A small pin links a servo's output shaft to the hollow rotor of its angle sensor. It also centres the sensor's circuit board. All heights are in mm above the milled step on the shaft's end.

- Shaft: hole Ø2.5, 6 deep, on the axis. Beside it stands a ledge 1.8 high, its face 1.5 from the axis, which sets the pin's angle.
- Board: hole Ø4.1, from 2.5 to 4.1.
- Sensor: D-hole Ø4, 3.5 over the flat, from 4.1 to 6.3. The board is lowered over the pin, so the fit must slide.
- The pin must take its angle from the ledge before it is fixed, and must stay put afterwards.
- Load: only the sensor's wiper drag, at up to 21 rpm.
- Indoors, dry. Quantity: 10,000 a year.

Wiper drag is tiny, so accuracy and cheap cutting decide: free-machining brass, turned from bar, with one flat milled.

The same flat serves ledge and sensor. It lies 1.485 mm from the axis, which leaves 0.015 mm to the ledge. The head is 3.97 mm thick, 0.03 mm under the D-hole, and 6.8 mm long, so it passes right through the sensor. A 0.4 mm chamfer leads it in.

The 5 mm stem is 0.04 mm loose over most of its length. Only the last 1.5 mm below the head is 0.03 mm tight. The flat therefore meets the ledge before the press grips, and the pin is fixed to within about 0.7° of its angle.

The sliding fit costs lost motion. The sensor's rotor can shift 0.05 mm sideways in its body, so the fit's whole 0.03 mm can gather at the flat: at the flat's edge, 1.32 mm out, that is 1.3° each way. The joint to the sensor needs a filler after assembly.

The model, in CadQuery:

```python
"""Sensor pin. One flat serves the shaft's ledge below and the sensor's D-hole above."""

import cadquery as cq

LEAD_IN = 0.3
STEM_D = 2.5
STEM_L = 5
STEM_PRESS, STEM_PLAY, STEM_BAND = 0.03, 0.04, 1.5  # only the band under the head is tight, so the ledge has clocked the pin before it grips
D_HOLE, D_HOLE_FLAT, SENSOR_PLAY = 4, 1.5, 0.03  # the pin slides into the sensor's 4 x 3.5 D-hole
SENSOR_PIN_D, SENSOR_PIN_L, SENSOR_LEAD_IN = D_HOLE - SENSOR_PLAY, 6.8, 0.4
SENSOR_FLAT = D_HOLE_FLAT - SENSOR_PLAY / 2


def turned_blank(profile):
    """A solid of the (radius, z) profile, which runs upward."""
    return (
        cq.Workplane("XZ")
        .polyline([(0, profile[0][1]), *profile, (0, profile[-1][1])])
        .close()
        .revolve(360, (0, 0), (0, 1))
    )


def sensor_pin_profile():
    """(radius, z) from the stem's end to the top; the head stands on z = 0."""
    guide, band, head, c = (STEM_D - STEM_PLAY) / 2, (STEM_D + STEM_PRESS) / 2, SENSOR_PIN_D / 2, LEAD_IN
    return [(guide - c, -STEM_L), (guide, c - STEM_L), (guide, -STEM_BAND), (band, 0.1 - STEM_BAND), (band, 0),
            (head, 0), (head, SENSOR_PIN_L - SENSOR_LEAD_IN), (head - SENSOR_LEAD_IN, SENSOR_PIN_L)]


flat_cut = (
    cq.Workplane("XY", origin=(SENSOR_FLAT, 0, 0))
    .box(SENSOR_PIN_D, SENSOR_PIN_D, SENSOR_PIN_L, centered=(False, True, False))
)

result = turned_blank(sensor_pin_profile()).cut(flat_cut)
```
